This ring closes the nose of a robot's wrist round the turning tool flange, holds the flange's seal, and clamps the last reducer in place.

Datum: the reducer's front face, z toward the tool. The reducer is 60 mm across and 26 mm deep, with six clearance holes for M3 on a 53 mm circle; the threads, 6.5 mm deep, are in the wrist head behind it. M3x35 screws go through cap and reducer, and need 5 mm in those threads. The tool flange is 40 mm across and ends at z 14, where customers' tools bolt on and turn at up to 615°/s. The lip seal is 40x47x4. The nose is 67 mm across; stay inside it. We also need a zero mark beside the flange, in line with the flange's own mark when the axis stands at zero: 22.5° anticlockwise from a screw, seen from the tool. Count on 2.2 kN from each screw, splashes, and 1,500 pieces a year.

I turn the cap from 6061-T6, drill it and anodise it black. It is 64 mm across, inside the 67 mm nose, and 11.5 mm high, which leaves 2.5 mm under a tool at z 14.

The seal sits in a 47 mm bore, 4.5 mm deep, that opens toward the reducer. Above it the hole narrows to 41 mm. This lip keeps the seal from coming out, shields it from splashes, and clears the turning flange by 0.5 mm all round.

Screw length sets the counterbores. With M3x35 screws, 35 less 26 for the reducer and 5 for the thread leaves 4 mm under each head. Counterbores 6 mm wide reach in to 23.5 mm from the axis, as the seal's bore reaches out, and the bore would end 0.5 mm above their floors, so no wall would be left between them. I therefore ask the wrist's designer for M3x40 screws, and draw the cap for them, with 8 mm under each head. That leaves 3.5 mm of metal between the bore's end and the counterbores' floors, and puts 6 mm of screw in the 6.5 mm threads. M3x35 screws mustn't be fitted here: only 1 mm of them would reach the threads. The counterbores are 3.5 mm deep, so the 3 mm heads vanish below the face. Under a 5.5 mm head, 2.2 kN presses with about 150 MPa, which 6061-T6 bears. A 2 mm cone in the front face, close to the flange, is the zero mark.

CAD program (build123d, mm):

```python
"""Snout cap. The reducer's front face is z = 66 here."""

import math
from collections import namedtuple
from build123d import *

def polar(r, degrees, about=(0, 0)):
    return (about[0] + r * math.cos(math.radians(degrees)), about[1] + r * math.sin(math.radians(degrees)))


def ring(circle, count, start=0, about=(0, 0)):
    return [polar(circle / 2, start + 360 * k / count, about) for k in range(count)]


LEAD_IN = 0.4
Holes = namedtuple("Holes", "face level spots d depth kind head sink lead", defaults=("drill", 0, 0, LEAD_IN))
PITCH = {2: 0.4, 2.5: 0.45, 3: 0.5, 4: 0.7, 5: 0.8, 6: 1, 8: 1.25, 10: 1.5, 12: 1}  # M12 is a fine thread
CLEAR = {2: 2.4, 2.5: 2.9, 3: 3.4, 4: 4.5, 5: 5.5, 6: 6.6, 8: 9, 10: 11}
Reducer = namedtuple("Reducer", "kind ratio length proud output nose flange flange_z tail disc recess back shaft out_holes case_holes tapped grams")
BIG = Reducer("size 32", 80, 62, 2, 84, 110, 138, (46, 58), 100, 20, (26, 4), 40, 14, (ring(62, 8), 8), (ring(125, 12, 15), 6), False, (1900, 950, 350))
REDUCERS = {
    1: BIG,
    2: BIG._replace(ratio=100),
    3: Reducer("size 32 flat", 80, 43, 15, 85, 112, 112, (16, 42), 110, 12, (19, 6.2), 64, 12, (ring(70, 8, 22.5), 5), (ring(101, 12, 15), 4), True, (1000, 750, 300)),
    4: Reducer("size 20 hollow shaft", 50, 38, 2, 64, 75, 98, (28, 38), 96, 12, (20, 12), 26, 20, (ring(50, 6, 30), 5), (ring(88, 8, 22.5)[:7], 4), False, (500, 290, 190)),
    5: Reducer("size 20 flat", 80, 25, 7, 56, 70, 70, (8, 24), 69, 8, (19, 6.2), 41, 8, (ring(46, 8, 135)[:7], 3), (ring(63, 8, 22.5), 3), True, (200, 170, 115)),
    6: Reducer("size 17 flat", 50, 26, 0, 44, 60, 60, (2, 25), 59, 11, (30, 2), 16, 8, (ring(21, 4, 22.5), 4), (ring(53, 6), 3), False, (250, 140, 50))}
SEALS = {1: (170, 190, 10, 110), 2: (110, 130, 12, 70), 4: (75, 90, 8, 25), 6: (40, 47, 4, 4), "pipe": (18, 24, 3, 1), "elbow input": (15, 21, 3, 1), "wrist input": (12, 16, 3, 1)}
MARK_WAY = 22.5


def zero_notch(face, level, spot, d=4):
    return Holes(face, level, [spot], d, d / 2, "notch")


OUTPUT_6 = 66
SNOUT_CAP_TOP = 77.5
# For M3x40 screws: the counterbores' floors lie 3.5 above the end of the seal's bore
SNOUT_CAP_HOLES = Holes("+Z", SNOUT_CAP_TOP, REDUCERS[6].case_holes[0], CLEAR[3], SNOUT_CAP_TOP - OUTPUT_6, head=6, sink=3.5)
SNOUT_CAP_MARK = zero_notch("+Z", SNOUT_CAP_TOP, polar(22.5, MARK_WAY), 2)


def turned(outside, inside=()):
    """The half section of a turned piece from (diameter, from, to) steps in rising order, with its outer corners broken."""
    points = [(d / 2, z) for d, *ends in outside for z in ends]
    points += [(d / 2, z) for d, *ends in inside for z in ends][::-1] or [(0, points[-1][1]), (0, points[0][1])]
    outline = []
    for a, p, b in zip(points[-1:] + points, points, points[1:] + points[:1]):
        proud = (p[0] - a[0]) * (b[1] - p[1]) > (p[1] - a[1]) * (b[0] - p[0])
        if proud and p[0] and min(math.dist(a, p), math.dist(p, b)) > 2 * LEAD_IN:
            outline += [tuple(u + (v - u) * LEAD_IN / math.dist(p, q) for u, v in zip(p, q)) for q in (a, b)]
        else:
            outline.append(p)
    return outline


SNOUT_CAP_OUTLINE = turned([(64, OUTPUT_6, SNOUT_CAP_TOP)], [(SEALS[6][1], OUTPUT_6, OUTPUT_6 + 4.5), (41, OUTPUT_6 + 4.5, SNOUT_CAP_TOP)])


def mouths(holes, lift=0):
    """A place at each hole's mouth, with z pointing out of the metal."""
    sign, axis = (1 if holes.face[0] == "+" else -1), "XYZ".index(holes.face[1])
    out = [sign * (k == axis) for k in range(3)]
    points = [[*spot[:axis], holes.level + sign * lift, *spot[axis:]] for spot in holes.spots]
    return [Plane(tuple(p), x_dir=(0, 1, 0) if axis == 0 else (1, 0, 0), z_dir=tuple(out)).location for p in points]


def hole_outline(h):
    r, mouth = h.d / 2, []
    if h.kind == "notch":
        return [(0, 0), (r, 0), (0, -r)]
    if h.head:
        mouth = [(h.head / 2, 0), (h.head / 2, -h.sink), (r, -h.sink)] if h.sink else [(h.head / 2, 0), (r, r - h.head / 2)]
    elif h.kind == "seat":
        mouth = [(r + h.lead, 0), (r, -h.lead)]
    floor = [(r, -h.depth), (0, -h.depth)]
    if h.kind == "tap":
        core, deep = (h.d - PITCH[h.d]) / 2, h.depth + 2 * PITCH[h.d]
        floor = [(r, -h.depth), (core, -h.depth), (core, -deep), (0, -deep)]
    return [(0, 0), *(mouth or [(r, 0)]), *floor]


def machine(*groups, frame=Location()):
    """Takes these holes out of the piece that is being built."""
    for holes in groups:
        tool = revolved(hole_outline(holes))
        add([frame * place * tool for place in mouths(holes)], mode=Mode.SUBTRACT)


def revolved(outline, about="z"):
    """A solid of revolution from (radius, length) corners."""
    with BuildPart() as piece:
        with BuildSketch(Plane.XZ if about == "z" else Plane.XY):
            add(outlined(outline))
        revolve(axis=Axis.Z if about == "z" else Axis.Y)
    return piece.part


def outlined(points, radius=0):
    with BuildSketch() as sketch:
        with BuildLine():
            Polyline(*points, close=True)
        make_face()
        if radius:
            fillet(sketch.vertices(), radius)
    return sketch.sketch


def turned_piece(outline, about, *holes):
    with BuildPart() as piece:
        add(revolved(outline, about))
        machine(*holes)
    return piece.part


result = turned_piece(SNOUT_CAP_OUTLINE, 'z', SNOUT_CAP_HOLES, SNOUT_CAP_MARK)
```
